A gantry stands on two hollow steel columns, and this part closes the front of one. Heights count from the top of the foot shelf it stands on, depths from the column's back face.

Two side plates stand 279.6 mm apart inside. Their front edges rise upright for 120 mm, 640 mm ahead of the back. From there they lean back to 430 mm at the underside of the cap plate, 579 mm up. We will round their corner to suit your part, which should lie flush with those edges.

The column carries up to 25 kN. The machine's head hangs in front of it and tips it forward with about 7 kNm, which presses on this side. Number needed: 40 a year.

This face is in compression when the head tips the column forward. Where the column is shallowest, 7 kNm over 0.43 m gives 16.3 kN, and half of the column's 25 kN adds 12.5 kN. The plate leans by 24.6 degrees there, so 28.8 kN / cos 24.6 = 31.7 kN runs along it. On a section of 279.6 x 9.53 mm that is 12 MPa, even if the side plates took nothing. S235 yields at 235 MPa.

The front could be two plates welded at the knee. One plate with a single bend saves that seam, so I laser-cut it from 9.53 mm S235 and bend it by 24.6 degrees. The inside radius is 14.3 mm, 1.5 times the thickness. The outside radius is then 23.8 mm, which the side plates' corners copy.

The plate fits between the sides, with its outer face on their edges' line, and is welded along them. Its top edge stays square to the plate and needs no bevel, as it isn't welded to the cap: it meets the cap at its outer corner, and the gap opens to 4 mm inside. Right under the cap the two 12.7 mm side plates carry the whole load, at 11 MPa, and pass this plate its share through the welds along them.

The part in build123d (millimetres):

```python
"""Column front. z counts from the floor, with the foot shelf's top at 480.05; y from the beam's face, with the column's back at 420 and its front towards -y; x from the gantry's middle."""

from functools import cache
from build123d import *

P10 = 9.53
P13 = 12.7
P19 = 19.05
P25 = 25.4
SHELF_LOW = 461
SHELF_TOP = SHELF_LOW + P19
COLUMN_X, COLUMN_Y, COLUMN_KNEE, COLUMN_LEAN = (1690, 1995), (-220, 420), 600, 210
BEAM_LOW = 1110
CAP_TOP = BEAM_LOW - P25
CAP_LOW = CAP_TOP - P25
WAYS = {"+X": (1, 0, 0), "-X": (-1, 0, 0), "+Y": (0, 1, 0), "-Y": (0, -1, 0), "+Z": (0, 0, 1), "-Z": (0, 0, -1)}


def outline(*corners):
    """A sketch through corners (u, v) or (u, v, radius)."""
    with BuildSketch() as sketch:
        Polygon(*[c[:2] for c in corners], align=None)
        for u, v, radius in (c for c in corners if len(c) > 2 and c[2]):
            fillet(sketch.vertices().sort_by_distance((u, v, 0))[0], radius)
    return sketch.sketch


def folded(points, t, r=None):
    """Section of a bent sheet: the points run along one face, and the metal lies to their left."""
    ways = [(Vector(b[:2]) - Vector(a[:2])).normalized() for a, b in zip(points, points[1:])]
    near, far = [], []
    for p, a, b in zip(points, [ways[0], *ways], [*ways, ways[-1]]):
        inner, turn = p[2] if len(p) > 2 else r or t, a.cross(b).Z
        shift = Vector(-a.Y - b.Y, a.X + b.X) * t / (1 + a.dot(b))
        radii = (0, 0) if abs(turn) < 1e-9 else (inner + t, inner) if turn > 0 else (inner, inner + t)
        near.append((p[0], p[1], radii[0]))
        far.append((p[0] + shift.X, p[1] + shift.Y, radii[1]))
    return outline(*near, *far[::-1])


def prism(axis, a, b, sketch, mode=Mode.ADD):
    """Extrudes a sketch along X (drawn in y, z), Y (x, z) or Z (x, y) from a to b."""
    a, b = sorted((a, b))
    plane = {"X": Plane.YZ.offset(a), "Y": Plane.XZ.offset(-a), "Z": Plane.XY.offset(a)}[axis]
    extrude(plane * sketch, b - a, dir=WAYS["+" + axis], mode=mode)


def column_front():
    return [(COLUMN_Y[0] + COLUMN_LEAN, CAP_LOW), (COLUMN_Y[0], COLUMN_KNEE), (COLUMN_Y[0], SHELF_TOP)]


@cache
def make_column_front():
    with BuildPart() as part:
        top, knee, low = column_front()
        short = Vector(top) + (Vector(knee) - Vector(top)).normalized() * 0.01
        prism("X", COLUMN_X[0] + P13, COLUMN_X[1] - P13, folded([(short.X, short.Y), knee, low], P10, 1.5 * P10))
    return part.part


result = make_column_front()
```
